Needed 720 times a year, this end piece joins a robot's forearm tube (Ø18, ending 58 mm from the ball's centre, with a Ø3 pin hole 8 mm further on, on the cup's side) to a plastic cup that opens sideways onto a Ø13 ball. The cup is Ø17, cylindrical for 4.5 mm behind the ball's centre plane and then a 118° cone, with a low bead 3.5 mm deep, and it must be replaceable. The rod swings 43° either way beside a 16 mm square bar that ends 27 mm from the ball's centre, while a Ø3 wire stirrup, 30 mm wide inside, rocks on the holder's back 49 mm from the ball and 12.3 mm behind the rod's axis, pulling with 172 N.

Most of this piece is round about the rod's axis, so it is turned from 6061, Ø25 at its thickest, which leaves 2.5 mm to each leg of the stirrup. The socket is Ø18.2 and 28 mm deep, for a glued tube, with a Ø3 hole for its clocking pin.

On the cup's side the end is milled away to the ball's centre plane for 24 mm, then ramps out to full size at 42 mm. This lets the rod swing past the stud and bar.

The cup's seat is Ø17 with a 118° bottom, as a drill leaves it, and a Ø17.6 groove takes the bead. An M4 hole through the back lets a screw push a worn cup out.

The stirrup lies in a groove 3.2 mm wide and 1.7 mm deep, with 4.8 mm of metal left beneath it. Its wire would wear bare aluminium, so the holder is hard anodised.

The part in build123d (millimetres):

```python
"""Cup holder. About the ball's centre: z along the rod, the cup opens toward +x."""

import math
from build123d import *

LEAD = 0.5  # lead-in chamfer
BOND = 0.2  # glue gap on a diameter
TUBE_PIN, TUBE_PIN_L = 3, 8  # clocks each end piece on its round tube while the glue cures
PRESS = 0.02  # holes for pressed m6 pins and bearings are so much under size
DRILL_POINT = 140
CUP_D = 17
CUP_DEPTH = 4.5
CUP_POINT = 118
CUP_GROOVE, CUP_GROOVE_AT, CUP_GROOVE_W = 17.6, 3, 1.2  # in the holder
CUP_DRILL = CUP_D - 0.5  # ahead of the boring head
HOLDER_END_D, HOLDER_D, HOLDER_MOUTH_D, HOLDER_L = 23, 25, 21, 86
HOLDER_FLAT, HOLDER_RAMP = 24, 42
SOCKET_FROM, HOLDER_BORE, HOLDER_BORE_FROM = 58, 12, 42
ROD_D = 18
ROD_PIN_AT = 8
GROOVE_AT, GROOVE_W, PIVOT_X = 49, 3.2, 12.3
WIRE = 3


def tan(degrees):
    return math.tan(math.radians(degrees))


def face_at(point, normal):
    return Plane(origin=point, z_dir=normal).location


def turned(*outline):
    """A body of revolution about z from (radius, z) corners; a third number is the radius of the arc that leads there."""
    with BuildPart(mode=Mode.PRIVATE) as body:
        with BuildSketch(Plane.XZ):
            with BuildLine():
                for a, b in zip(outline, outline[1:] + outline[:1]):
                    RadiusArc(a[:2], b[:2], b[2]) if len(b) > 2 else Line(a[:2], b[:2])
            make_face()
        revolve(axis=Axis.Z)
    return body.part


def drilled(d, depth, point=DRILL_POINT):
    """A blind hole down from z = 0, with the drill's point."""
    return turned((0, 0), (d / 2, 0), (d / 2, -depth), (0, -depth - d / 2 / tan(point / 2)))


def lead_in(d):
    """The chamfer at the mouth of a bore that runs down from z = 0."""
    return turned((0, 0), (d / 2 + LEAD, 0), (d / 2 - LEAD, -2 * LEAD), (0, -2 * LEAD))


def sleeve(outside, bore, z0, z1):
    return turned((bore / 2, z0), (outside / 2, z0), (outside / 2, z1), (bore / 2, z1))


def cut(tool, *places):
    with Locations(*(places or [(0, 0, 0)])):
        add(tool, mode=Mode.SUBTRACT)


CUP_DRILL_DEPTH = CUP_DEPTH + (CUP_D - CUP_DRILL) / 2 / tan(CUP_POINT / 2)


def holder_profile():
    """(radius, z) from the ball's end to the mouth."""
    r = HOLDER_END_D / 2
    return [(0, -r), (r, 0, -r), (HOLDER_D / 2, GROOVE_AT), (HOLDER_MOUTH_D / 2, HOLDER_L)]


socket, r = (ROD_D + BOND) / 2, HOLDER_D / 2
with BuildPart() as holder:
    add(turned(*holder_profile(), (socket + LEAD, HOLDER_L), (socket, HOLDER_L - LEAD), (socket, SOCKET_FROM), (0, SOCKET_FROM)))
    cut(drilled(HOLDER_BORE, SOCKET_FROM - HOLDER_BORE_FROM), (0, 0, SOCKET_FROM))
    with BuildSketch(Plane.XZ):  # flat and ramp that clear the stud; groove for the stirrup
        Polygon((0, -r), (r, -r), (r, HOLDER_RAMP), (0, HOLDER_FLAT), align=None)
        with Locations((-PIVOT_X - (GROOVE_W - WIRE) / 2 - GROOVE_W / 2, GROOVE_AT)):
            SlotCenterToCenter(GROOVE_W, GROOVE_W)
    extrude(amount=r, both=True, mode=Mode.SUBTRACT)
    cut(drilled(CUP_DRILL, CUP_DRILL_DEPTH, CUP_POINT), face_at((0, 0, 0), (1, 0, 0)))
    with Locations(face_at((0, 0, 0), (1, 0, 0))):
        Hole(CUP_D / 2, CUP_DEPTH)
    cut(lead_in(CUP_D), face_at((0, 0, 0), (1, 0, 0)))
    cut(sleeve(CUP_GROOVE, 0, -CUP_GROOVE_W, 0), face_at((-CUP_GROOVE_AT, 0, 0), (1, 0, 0)))
    with Locations(face_at((0, 0, 0), (1, 0, 0))):
        Hole(2)  # M4: a screw pushes a worn cup out
    with Locations(face_at((r, 0, SOCKET_FROM + ROD_PIN_AT), (1, 0, 0))):
        Hole((TUBE_PIN - PRESS) / 2, TUBE_PIN_L)

result = holder.part
```
